This is a small quadcopter's main frame, 1,000 a year. From its centre, with the nose toward -y, four motors hang at (±56, ±53.5), each by four M2 screws on a 12 mm circle with a 7 mm opening for its shaft end; seven 6 mm posts with M3 screws stand below at (±16, -93), (±47, 0), (0, ±35.5) and (0, 85.5); a circuit board hangs by M2 screws at (±18, -4), (0, 14) and (0, -22); an 18.6 x 12.4 mm camera fork rises through it at (0, -50.5), with M2 screws on 18.4 x 22.5 mm; and a 20 mm camera dips into it at (0, -79.5). Two 15 mm straps hold a 200 g battery on a 2 mm pad on top, where the heads at (0, ±35.5) must not lift it; each motor pulls up with 8.7 N, and the arms must not ring below about 100 Hz.

Stiffness for little mass decides this plate. I take 3.5 mm 7075-T6 sheet, routed and anodised, which needs no form tool.

Each motor sits where two bars meet, with open windows between them. The main arms stay solid. At about 6 mm wide and 41 mm long, one alone sees 8.7 x 41 / (6 x 3.5² / 6) = 29 MPa. I estimate their first resonance at 200 Hz, to be tested.

Elsewhere the underside is pocketed 2.7 mm deep. That leaves a 0.8 mm skin, 1 mm ribs along the edges, three cross ribs and unpocketed lands under every screw. Pocket corners have a 1.6 mm radius for a round cutter.

The fork's opening has 0.4 mm of play along its sides. At its 1.2 mm corner radii a square-edged fork has only 1.2 - 0.8 x √2 = 0.07 mm, so the fork's four upright edges need a 0.8 mm radius to keep the 0.4 mm there too. A notch 24.6 mm wide at the nose clears the camera. Strap slots are 2.6 mm wide. On top, the two screws at (0, ±35.5) sit in 1.5 mm counterbores, so their 1.65 mm heads stay well below the pad's surface.

The model, in CadQuery:

```python
"""Top plate."""

from math import cos, radians, sin, sqrt, tan
import cadquery as cq

MOTOR_X, MOTOR_Y = 56, 53.5
NOSE_X, NOSE_Y, SIDE_X, MIDDLE_Y, TAIL_Y = 16, -93, 47, 35.5, 85.5
NOSE_POSTS = [(NOSE_X, NOSE_Y), (-NOSE_X, NOSE_Y)]
SIDE_POSTS = [(SIDE_X, 0), (-SIDE_X, 0)]
MIDDLE_POSTS = [(0, MIDDLE_Y), (0, -MIDDLE_Y)]
TAIL_POST = (0, TAIL_Y)
POSTS = [*NOSE_POSTS, *SIDE_POSTS, *MIDDLE_POSTS, TAIL_POST]
ROTORS = [("front left", (MOTOR_X, -MOTOR_Y), 1, 9, 270), ("front right", (-MOTOR_X, -MOTOR_Y), -1, 72, 180),
          ("rear right", (-MOTOR_X, MOTOR_Y), 1, 10, 90), ("rear left", (MOTOR_X, MOTOR_Y), -1, 27, 0)]
MOTOR_PLACES = [centre for _, centre, *_ in ROTORS]
M2_CLEAR = 2.2
M3_CLEAR = 3.2
PLATE_T = 3.5
NOTCH_X, NOTCH_Y, SPINE_X, PAD_FLAT, PAD_TIP, PAD_R = 12.3, -68, 17, 8.8, 10, 2.8
PLATE_EDGE = [(NOTCH_X, NOTCH_Y, 2), (NOTCH_X, -101.9, 3.7), (MOTOR_X - 4.5, -MOTOR_Y - PAD_FLAT, 4), (MOTOR_X + 1.2, -MOTOR_Y - PAD_FLAT, PAD_R),
              (MOTOR_X + PAD_TIP, -MOTOR_Y, PAD_R), (MOTOR_X + 1.2, -MOTOR_Y + PAD_FLAT, PAD_R), (MOTOR_X - 5.3, -MOTOR_Y + PAD_FLAT, 4),
              (28.5, -22.5, 10), (SIDE_X + 5, 0, 3.5), (27.5, 24, 10), (MOTOR_X - 4.5, MOTOR_Y - PAD_FLAT, 4), (MOTOR_X + 1.2, MOTOR_Y - PAD_FLAT, PAD_R),
              (MOTOR_X + PAD_TIP, MOTOR_Y, PAD_R), (MOTOR_X, MOTOR_Y + PAD_TIP, PAD_R), (MOTOR_X - 6.5, MOTOR_Y + 3.5, 4), (13, 44.5, 9), (2.8, TAIL_Y + 3.5, 3.3)]
FRONT_WINDOW = [(SPINE_X, -21, 5), (SPINE_X, -88, 2), (46.5, -58.5, 3), (46.5, -50.3, 3)]
SIDE_WINDOW = [(23.3, 20, 3.5), (23.3, -20, 3.5), (43.3, 0, 2.5)]
REAR_WINDOW = [(SPINE_X, 22.5, 2), (49, 51.5, 1.2), (SPINE_X, 38.5, 2)]
TAIL_WINDOW = [(-8, 41.5, 3), (8, 41.5, 3), (0, 83, 1.5)]
TIE_SLOT_Y, TIE_SLOT, REAR_ARM_SKEW = -28.3, (18, 3.5), 3
STRAP_X, STRAP_SLOT_W, STRAP_SLOTS = 12.4, 2.6, [(-3.5, 22), (24, 20)]  # middle and length along y
MOTOR_PCD, MOTOR_HOLE_D = 12, 7  # motor face: 4 x M2 on a circle of 12
SINK_D, SINK_DEPTH = 6.5, 1.5
STACK_PITCH = 25.5
BOARD_Y = -4
STACK_R = STACK_PITCH / sqrt(2)
STACK = [(STACK_R, 0), (0, STACK_R), (-STACK_R, 0), (0, -STACK_R)]
BOARD_SCREWS = [(x, y + BOARD_Y) for x, y in STACK]
RIB, SKIN, POCKET_R, POST_LAND_D, NUT_LAND_D = 1, 0.8, 1.6, 9, 5.4  # the pockets in its underside
ARM_L, CROSS_RIBS = 55, [(-22, 70, 3), (10.75, 46, 3), (37.5, 36, 5)]  # the solid length of the main arms; y, length and width
FORK_Y = -50.5
FORK_R = 6.2
FORK_W = 18.6
FORK_PITCH = (18.4, 22.5)
FORK_PLAY = 0.4
FORK_SCREWS = [(sx * FORK_PITCH[0] / 2, FORK_Y + sy * FORK_PITCH[1] / 2) for sy in (-1, 1) for sx in (1, -1)]
BASE_TOP_D = 19.6
COVER = (18, 6.6, 2.5)
POCKET_DEPTH = PLATE_T - SKIN


def polar(centre, r, angle):
    return (centre[0] + r * cos(radians(angle)), centre[1] + r * sin(radians(angle)))


def outline(corners):
    """A closed wire through corners (x, y, radius), each rounded by its radius."""
    points = [cq.Vector(x, y, 0) for x, y, _ in corners]
    path = cq.Workplane("XY")
    for k, (point, (_, _, r)) in enumerate(zip(points, corners)):
        back = (points[k - 1] - point).normalized()
        ahead = (points[(k + 1) % len(points)] - point).normalized()
        half = back.getAngle(ahead) / 2
        start = point + back * (r / tan(half))
        middle = point + (back + ahead).normalized() * (r / sin(half) - r)
        end = point + ahead * (r / tan(half))
        path = path.lineTo(start.x, start.y) if k else path.moveTo(start.x, start.y)
        path = path.threePointArc((middle.x, middle.y), (end.x, end.y))
    return path.close().val()


def mirrored(corners):
    return [(-x, y, r) for x, y, r in reversed(corners)]


def prism(wires, height):
    return cq.Workplane("XY").newObject(wires).toPending().extrude(height)


def motor_screws(centre):
    return [polar(centre, MOTOR_PCD / 2, a) for a in range(0, 360, 90)]


def plate_windows():
    windows = [outline(TAIL_WINDOW)]
    for window in (FRONT_WINDOW, SIDE_WINDOW, REAR_WINDOW):
        windows += [outline(window), outline(mirrored(window))]
    windows += cq.Workplane("XY").pushPoints([(0, TIE_SLOT_Y)]).slot2D(*TIE_SLOT).vals()
    for y, length in STRAP_SLOTS:
        windows += cq.Workplane("XY").pushPoints([(STRAP_X, y), (-STRAP_X, y)]).slot2D(length, STRAP_SLOT_W, 90).vals()
    x, y = FORK_W / 2 + FORK_PLAY, FORK_R + FORK_PLAY
    windows.append(outline([(-x, FORK_Y - y, 1.2), (x, FORK_Y - y, 1.2), (x, FORK_Y + y, 1.2), (-x, FORK_Y + y, 1.2)]))
    return windows


def cutter_path(edge, windows):
    """Where the middle of a round cutter may go under the plate. It leaves a rib along every edge, a land at every screw, the four main arms and three cross ribs."""
    reach = RIB + POCKET_R
    path = prism(edge.offset2D(-reach), POCKET_DEPTH)
    for window in windows:
        path = path.cut(prism(window.offset2D(reach), POCKET_DEPTH))
    for places, d in ((POSTS, POST_LAND_D), (MOTOR_PLACES, BASE_TOP_D), (BOARD_SCREWS + FORK_SCREWS, NUT_LAND_D)):
        path = path.cut(cq.Workplane("XY").pushPoints(places).circle(d / 2 + POCKET_R).extrude(POCKET_DEPTH))
    bars = [(polar(centre, ARM_L / 2, angle), ARM_L, COVER[1], angle) for centre, angle in ARMS]
    bars += [((0, y), length, width, 0) for y, length, width in CROSS_RIBS]
    for place, length, width, angle in bars:
        bar = cq.Workplane("XY").pushPoints([place]).slot2D(length + 2 * POCKET_R, width + 2 * POCKET_R, angle)
        path = path.cut(bar.extrude(POCKET_DEPTH))
    return path


# motor centre and the direction that runs in along the arm
ARMS = [(centre, edge + 225 + skew) for (_, centre, _, _, edge), skew in zip(ROTORS, (0, 0, REAR_ARM_SKEW, -REAR_ARM_SKEW))]

plate_edge, windows = outline(PLATE_EDGE + mirrored(PLATE_EDGE)), plate_windows()
plate = prism([plate_edge, *windows], PLATE_T)

for face in cutter_path(plate_edge, windows).faces(">Z").vals():
    if face.Area() > 4:
        wires = list(face.outerWire().offset2D(POCKET_R))
        for land in face.innerWires():
            wires += land.offset2D(-POCKET_R)
        plate = plate.cut(prism(wires, -POCKET_DEPTH))

plate = (
    plate.copyWorkplane(cq.Workplane("XY", origin=(0, 0, PLATE_T)))
    .pushPoints(MOTOR_PLACES)
    .hole(MOTOR_HOLE_D)
    .pushPoints([screw for centre in MOTOR_PLACES for screw in motor_screws(centre)])
    .hole(M2_CLEAR)
    .pushPoints(BOARD_SCREWS + FORK_SCREWS)
    .hole(M2_CLEAR)
    .pushPoints([*NOSE_POSTS, *SIDE_POSTS, TAIL_POST])
    .hole(M3_CLEAR)
    .pushPoints(MIDDLE_POSTS)
    .cboreHole(M3_CLEAR, SINK_D, SINK_DEPTH)
)

result = plate
```
